A flat stay stops a cabinet door at 110 degrees. This piece joins the stay to the back of the door, near its top. Datum: the door's rear face and its top edge.

- The rear face is 1 mm steel, backed by 3 mm steel over the top 86 mm.
- The stay turns on an upright pin, 23 behind the rear face. The pin has an 8 mm shoulder and an M6 thread with a lock nut.
- The stay's underside runs 33.5 below the top edge and rests on this piece. The space above must stay free for it.
- With the door pushed against its stop, the stay pulls with 475 N: about 415 N along the door and 235 N away from it.
- The same piece serves left and right doors. 800 a year.

The pull comes at the pin, 23 mm off the door, so the piece has to resist being peeled away. I make it an angle of 3 mm DC01, laser cut, bent once and powder coated.

The foot is 37 mm long and lies level under the stay, with a 6.2 mm hole for the M6 thread, so that the pin's 8 mm shoulder seats on its face. The leg hangs down from it by 33.5 mm, which puts its two rivets 52 mm below the door's top, where they reach the 3 mm backing.

The rivets stand 36 mm apart to resist the twist from the 415 N along the door. The 235 N away from it acts at the middle of the 3 mm stay, 1.5 mm above the foot, so it bends the leg over the 20 mm from there to the rivets. Over the 60 mm width that is 52 MPa; the added twist needs testing.

The outer corners are rounded to 5 mm. The piece is symmetrical, so one design fits both doors.

The model, in FreeCAD:

```python
"""Stay bracket, drawn upside down: +z points down from the foot's face under the stay, 33.5 below the door's top edge. The door's rear face is y = 0."""

import math
import FreeCAD as App
import Part
from FreeCAD import Vector

THICK = 3
RIVET_HOLE = 4.3
SHOULDER_HOLE = 6.2
SIDES = (-1, 1)
DOOR_T = 37
STAY_RIVET_Z = 52
STAY_DOOR = (320, 60)
STAY_SHOULDER = 4
ANCHOR_H = 17
STAY_DROP = ANCHOR_H + STAY_SHOULDER
BRACKET_W, BRACKET_PITCH = 60, 36
REBATE = 12.5  # from the door's top edge down to the cabinet's ceiling, which carries the stay's anchor


def folded(t, high, out, x):
    """Section of a folded sheet, with its outer corner on the x axis."""
    r = 2 * t
    outer = r - r * math.sqrt(0.5)
    inner = r - (r - t) * math.sqrt(0.5)
    outer_bend = Part.Arc(Vector(x, 0, r), Vector(x, outer, outer), Vector(x, r, 0))
    inner_bend = Part.Arc(Vector(x, r, t), Vector(x, inner, inner), Vector(x, t, r))
    foot = Part.makePolygon([Vector(x, r, 0), Vector(x, out, 0), Vector(x, out, t), Vector(x, r, t)])
    leg = Part.makePolygon([Vector(x, t, r), Vector(x, t, high), Vector(x, 0, high), Vector(x, 0, r)])
    return Part.Face(Part.Wire([outer_bend.toShape()] + foot.Edges + [inner_bend.toShape()] + leg.Edges))


def pierce(sheet, normal, d, points, reach=THICK):
    """Holes through the sheet, along the normal."""
    holes = [Part.makeCylinder(d / 2, 2 * reach, p - normal * reach, normal) for p in points]
    return sheet.cut(holes)


def bracket(width, high, out, leg_d, leg_holes, foot_d, foot_holes):
    """An angle with its outer corner on the x axis: the leg stands up, the foot points to +y."""
    angle = folded(THICK, high, out, -width / 2).extrude(Vector(width, 0, 0))
    corners = []
    for e in angle.Edges:
        c = e.CenterOfMass
        at_side = abs(abs(c.x) - width / 2) < 1e-4
        at_end = abs(c.z - high) < 1e-4 or abs(c.y - out) < 1e-4
        if at_side and at_end:
            corners.append(e)
    angle = angle.makeFillet(5, corners)
    angle = pierce(angle, Vector(0, 1, 0), leg_d, [Vector(x, 0, z) for x, z in leg_holes])
    return pierce(angle, Vector(0, 0, 1), foot_d, [Vector(x, y, 0) for x, y in foot_holes])


rivet_z = STAY_RIVET_Z - REBATE - STAY_DROP
hole = SHOULDER_HOLE
out = STAY_DOOR[1] - DOOR_T

result = bracket(BRACKET_W, rivet_z + 15, out + 14, RIVET_HOLE, [(s * BRACKET_PITCH / 2, rivet_z) for s in SIDES], hole, [(0, out)])
Part.show(result)
```
